Background: a coupling in a robot arm has a Ø62 neck with eight radial countersunk screws. A soft band covers most of it afterwards. This ring fills the strip between the band and the limb's shoulder.

Requirements, measured along the neck from the shoulder:
- Final place: against the shoulder, where the limb is Ø65. The band needs the neck from 1.8 mm onward.
- It cannot be added once the coupling is closed, so it waits at the neck's free end while the screws are driven. The countersinks end at 6.8 mm and the next limb's face is at 9.0.
- It then slides by hand over the sunk heads to the shoulder, without marking the neck.
- No load. Indoor use, some splashing. 2,400 a year.

Two places set the width. Waiting at the neck's end, the ring has 2.2 mm between countersinks and next limb; in its final place it may take 1.8. So it is 1.8 mm wide, and every screw can be reached while it waits.

A split ring would show a joint and could spring off. This one is closed. The bore is 62.1 mm, 0.1 more than the neck, so it slides freely there. The screw heads are flat, 5.5 mm wide and sunk only 0.05 mm at their middle, so their sides reach Ø62.14. The ring stretches by 0.04 mm, or 0.07%, as it passes them, which takes a push of less than 10 N. The outside is Ø65, flush with the limb, which leaves a wall of 1.45 mm.

Acetal slides well and is soft enough not to score aluminium. The ring is turned from tube and parted off, so it needs no mould.

The part in CadQuery (millimetres):

```python
"""Gap ring 14."""

import cadquery as cq

BAND_WALL = 1.5
GAP_RING_WIDTH = 1.8

port = 65
neck = port - 2 * BAND_WALL


def ring(bore, outside, height):
    return cq.Workplane("XY").circle(outside / 2).circle(bore / 2).extrude(height)


result = ring(neck + 0.1, port, GAP_RING_WIDTH)
```
